One half of a camera head's turning frame is yours; the other half closes against it at x = 0. Origin: pan axis, at the lower face of the pan servo's lugs; x left, y rear, z up, in mm.

- **Pan servo, to be gripped:** case 12.2 wide, y −16.9 to 6.1. Lugs 2.5 thick, y −21.55 to 10.75.
- **Other half:** 3.6 spigots reach x = 2 at y = 9.35 and −20.15, z = 5.5, each with a 2 mm screw on its axis.
- **Tilt horn, to be held still:** axis at y = 14, z = 25.7. It lies between x = 14.5 and 16, with a 7 mm hub and a 4 mm arm reaching 14.5 forward, holes at 6.5 and 11. The screw on its axis has a 4 mm head, which stands out to x = 17.6.
- **Ranger foot:** sits at z = 3.2, with a screw at (0, −34) and a 2.2 wide side notch there from x = 4.4 outwards.
- **Above:** a plate swings 6.2 over the tilt axis.

The tilt servo stalls at 0.18 N m and carries 50 g. 3,000 a year.

Three jobs meet here: gripping a servo, holding a horn and carrying a ranger. Injection-moulded ABS does them in one piece, drawn sideways.

**Grip.** The lug slot has 0.1 mm of play above and below, with a lead-in. Two ribs reach 0.04 mm into the case's flank. The inner face stops at x = 0.2, so the screws pull the ribs tight before the halves can meet. Seats of 3.7 mm take the spigots.

**Tilt.** A 2 mm cheek flares out at 45° from x = 9.5 to 16.5 and rises to the tilt axis, ending 4.8 mm above it, clear of the plate. The horn lies in a pocket of its own shape with a 1.5 mm floor. At stall the arm's end presses on the wall with about 0.18 / 0.0125 = 14 N, so its screws only keep it in.

**Ranger.** Half a tongue runs forward to y = −37.5. A key 2 mm wide enters the foot's notch and stops it turning about its one screw.

The part in CadQuery (millimetres):

```python
"""Left frame. Carries the tilt horn in a pocket, and the seats of the right frame's spigots.

Here z = 0 is the frame's underside, 1.8 below the lower face of the pan servo's lugs.
"""

import math
import cadquery as cq

BRACKET_TOP = 66
M2_CLEAR = 2.3
CLEAR_2 = 2.2
CLEAR_17 = 1.9
DECK_PILLAR = 24
PCB = 1.6
DECK_Z = BRACKET_TOP + DECK_PILLAR
DECK_TOP = DECK_Z + PCB
SERVO_W = 12.2
SERVO_L = 23
SERVO_END = 6.1
LUG_TOP = 11.3
LUG_T = 2.5
LUG_SPAN = 32.3
SERVO_MID = SERVO_L / 2 - SERVO_END
HORN_HUB_D, HORN_T, HORN_WEB, HORN_ARM_W = 7, 1.5, 1, 4
ARM_REACH = 12.5
ARM_SCREWS = (6.5, 11)
LEAST_DRAFT = 0.6
BASE_H = 4.4
PAN_TIP_Z = DECK_TOP + BASE_H + HORN_WEB
JAW_T = 1.8
FRAME_Z = PAN_TIP_Z + LUG_TOP - JAW_T
FRAME_WALL, CLAMP_X, FRAME_X, FLARE_Z = 2, 9.5, 16.5, 5.5
FLARE_TOP = FLARE_Z + FRAME_X - CLAMP_X
SERVO_PLAY, LUG_PLAY, LEAD_IN = 0.25, 0.1, 0.4  # each side of the body and of the lugs
FRAME_GAP, GRIP_RIB_W, GRIP_RIB_PITCH, GRIP = 0.4, 1.2, 17, 0.04  # the frames stay apart, so that their screws draw four ribs onto the servo
SPIGOT_D, SPIGOT_L, SPIGOT_PLAY = 3.6, 2.2, 0.1  # round each screw
CLAMP_REAR, CLAMP_FRONT, BLOCK_L, BLOCK_H = SERVO_END + SERVO_PLAY, SERVO_END - SERVO_L - SERVO_PLAY, 6, 10.2
FRAME_SCREW_Z, FRAME_SCREW_Y = 7.3, (CLAMP_REAR + BLOCK_L / 2, CLAMP_FRONT - BLOCK_L / 2)
FRAME_BACK = 10.5
PIVOT_R = 4.8
TONGUE_Z, TONGUE_T, TONGUE_X, TONGUE_KNEE, TONGUE_END = 2.5, 2.5, 7, -28, -37.5
FOOT_KEY_W, FOOT_KEY_L, FOOT_KEY_H = 2, 1.5, 1.5  # two keys on the tongue aim the ranger
TILT_Y, TILT_Z = 14, 134
HORN_PAD = 1
FOOT_Y = -30
FOOT_HOLE = 4  # a driver passes the ranger and its plug


def slope(length, angle):
    return length * math.tan(math.radians(angle))


def both(size):
    return (-size / 2, size / 2)


def rods(d, start, end, places):
    """Round holes along x, from one level to another."""
    return cq.Workplane("YZ", origin=(start, 0, 0)).pushPoints(places).circle(d / 2).extrude(end - start)


def drafted_block(length, height, start, end, place, draft):
    """A rectangular block along x that narrows from start to end."""
    narrowing = 2 * slope(abs(end - start), draft)
    return (
        cq.Workplane("YZ", origin=(start, *place))
        .rect(length, height)
        .workplane(offset=end - start)
        .rect(length - narrowing, height - narrowing)
        .loft(ruled=True)
    )


PIVOT = (TILT_Y, TILT_Z - FRAME_Z)
FLARE_SECTION = [(CLAMP_X, 0), (CLAMP_X, FLARE_Z), (FRAME_X, FLARE_TOP), (FRAME_X, 40)]
TONGUE_PLAN = [(CLAMP_X, CLAMP_FRONT - BLOCK_L), (TONGUE_X, TONGUE_KNEE), (TONGUE_X, TONGUE_END)]
RANGER_SCREW_Y = FOOT_Y - FOOT_HOLE


def horn_arm(grow, start, height):
    """The single arm of the tilt horn, pointing from the pivot to -y."""
    hub, tip = HORN_HUB_D / 2 + grow, HORN_ARM_W / 2 + grow
    arm = (
        cq.Sketch()
        .circle(hub)
        .polygon([(hub - 0.7, 0), (tip, ARM_REACH), (-tip, ARM_REACH), (0.7 - hub, 0), (hub - 0.7, 0)])
        .push([(0, ARM_REACH)])
        .circle(tip)
        .clean()
    )
    plane = cq.Plane(origin=(start, *PIVOT), xDir=(0, 0, 1), normal=(1, 0, 0))
    return cq.Workplane(plane).placeSketch(arm).extrude(height)


FRAME_SCREWS = [(y, FRAME_SCREW_Z) for y in FRAME_SCREW_Y]
FRAME_SEAM = FRAME_GAP / 2


def side_frame():
    """What both frames share: the jaws and ribs for the pan servo, the flared cheek and half of the ranger's tongue."""
    y, z = PIVOT
    inner = [(x - FRAME_WALL, h + 0.8 * (0 < h < 40)) for x, h in FLARE_SECTION[::-1]]
    frame = cq.Workplane("XZ").polyline(FLARE_SECTION + inner).close().extrude(30, both=True)
    cheek = (
        cq.Workplane("YZ")
        .moveTo(CLAMP_FRONT - 0.5, 0)
        .lineTo(CLAMP_REAR + 0.5, 0)
        .lineTo(CLAMP_REAR + 0.5, FLARE_Z)
        .lineTo(CLAMP_REAR, FLARE_Z)
        .lineTo(CLAMP_REAR, BLOCK_H + 0.6)
        .lineTo(FRAME_BACK, FLARE_TOP + 1)
        .lineTo(FRAME_BACK, z - math.sqrt(PIVOT_R**2 - (y - FRAME_BACK) ** 2))
        .threePointArc((y + PIVOT_R, z), (y, z + PIVOT_R))
        .lineTo(y - ARM_REACH - 3, z + PIVOT_R)
        .lineTo(CLAMP_FRONT, FLARE_TOP + 1)
        .lineTo(CLAMP_FRONT, FLARE_Z)
        .lineTo(CLAMP_FRONT - 0.5, FLARE_Z)
        .close()
        .extrude(FRAME_X)
        .edges("|X").edges(">Z").edges("<Y")
        .fillet(3)
    )
    window = (
        cq.Workplane("YZ")
        .polyline([(6.5, FLARE_TOP + 3), (6.5, z - 5.5), (-3.5, z - 5.5), (-9, FLARE_TOP + 3)])
        .close()
        .extrude(FRAME_X)
        .edges("|X")
        .fillet(1)
    )
    frame = frame.intersect(cheek.cut(window))

    # screw blocks, and the tongue with its key
    for at in FRAME_SCREW_Y:
        frame = frame.union(drafted_block(BLOCK_L, BLOCK_H, CLAMP_X, FRAME_SEAM, (at, BLOCK_H / 2), LEAST_DRAFT))
    thin, thick = slope(-CLAMP_X / 2, LEAST_DRAFT), slope(CLAMP_X / 2, LEAST_DRAFT)
    tongue = (
        cq.Workplane("XZ", origin=(0, FRAME_SCREW_Y[1], 0))
        .polyline([(0, TONGUE_Z - thin), (CLAMP_X, TONGUE_Z - thick), (CLAMP_X, TONGUE_Z + TONGUE_T + thick), (0, TONGUE_Z + TONGUE_T + thin)])
        .close()
        .extrude(FRAME_SCREW_Y[1] - TONGUE_END)
    )
    plan = (
        cq.Workplane("XY")
        .polyline([(FRAME_SEAM, FRAME_SCREW_Y[1]), (CLAMP_X, FRAME_SCREW_Y[1]), *TONGUE_PLAN, (FRAME_SEAM, TONGUE_END)])
        .close()
        .extrude(BLOCK_H)
        .edges("|Z").edges("<Y").edges(">X")
        .fillet(2)
    )
    frame = frame.union(tongue.intersect(plan))
    seat = TONGUE_Z + TONGUE_T
    key = (
        cq.Workplane("XY", origin=(TONGUE_X - FOOT_KEY_L, RANGER_SCREW_Y, seat - 0.5))
        .box(FOOT_KEY_L, FOOT_KEY_W, FOOT_KEY_H + 0.5, centered=(False, True, False))
        .edges("|X and >Z")
        .fillet(0.6)
    )
    frame = frame.union(key)
    frame = frame.cut(cq.Workplane("XY", origin=(0, RANGER_SCREW_Y, 0)).circle(M2_CLEAR / 2).extrude(BLOCK_H))

    # slot for the servo's lugs, with a lead-in
    for floor, draft in ((SERVO_W / 2 + SERVO_PLAY, LEAST_DRAFT), (FRAME_SEAM + 2 * LEAD_IN, 25)):
        frame = frame.cut(
            drafted_block(LUG_SPAN + 2 * SERVO_PLAY, LUG_T + 2 * LUG_PLAY, floor, 0, (-SERVO_MID, JAW_T + LUG_T / 2), -draft)
        )

    # ribs that grip the servo's flank
    flank = SERVO_W / 2 - GRIP
    rib = [(flank, 0), (CLAMP_X - 1, 0), (CLAMP_X - 1, FLARE_Z), (CLAMP_X - 1 + BLOCK_H - FLARE_Z, BLOCK_H), (flank, BLOCK_H - 0.1)]
    for at in both(GRIP_RIB_PITCH):
        frame = frame.union(
            cq.Workplane("XZ", origin=(0, at - SERVO_MID, 0)).polyline(rib).close().extrude(GRIP_RIB_W / 2, both=True)
        )
    return frame


inside = FRAME_X - FRAME_WALL
frame = side_frame()
screw_r = (CLEAR_2 + 0.15) / 2
for place in FRAME_SCREWS:
    hole = cq.Solid.makeCone(
        screw_r, screw_r - slope(CLAMP_X, LEAST_DRAFT), CLAMP_X, cq.Vector(0, *place), cq.Vector(1, 0, 0)
    )
    frame = frame.cut(cq.Workplane(obj=hole))
frame = frame.cut(rods(SPIGOT_D + SPIGOT_PLAY, FRAME_SEAM, FRAME_SEAM + SPIGOT_L, FRAME_SCREWS))
frame = frame.union(horn_arm(1.2, FRAME_X, HORN_PAD))
frame = frame.cut(horn_arm(0.1, inside, HORN_T))
pocket_rim = cq.selectors.BoxSelector(
    (inside - 0.1, PIVOT[0] - ARM_REACH - 2.5, PIVOT[1] - 4),
    (inside + 0.1, PIVOT[0] + 4, PIVOT[1] + 4),
    boundingbox=True,
)
frame = frame.edges(pocket_rim).chamfer(0.3)
frame = frame.cut(rods(5, inside, FRAME_X + HORN_PAD, [PIVOT]))
frame = frame.cut(rods(CLEAR_17, inside, FRAME_X + HORN_PAD, [(PIVOT[0] - at, PIVOT[1]) for at in ARM_SCREWS]))

result = frame
```
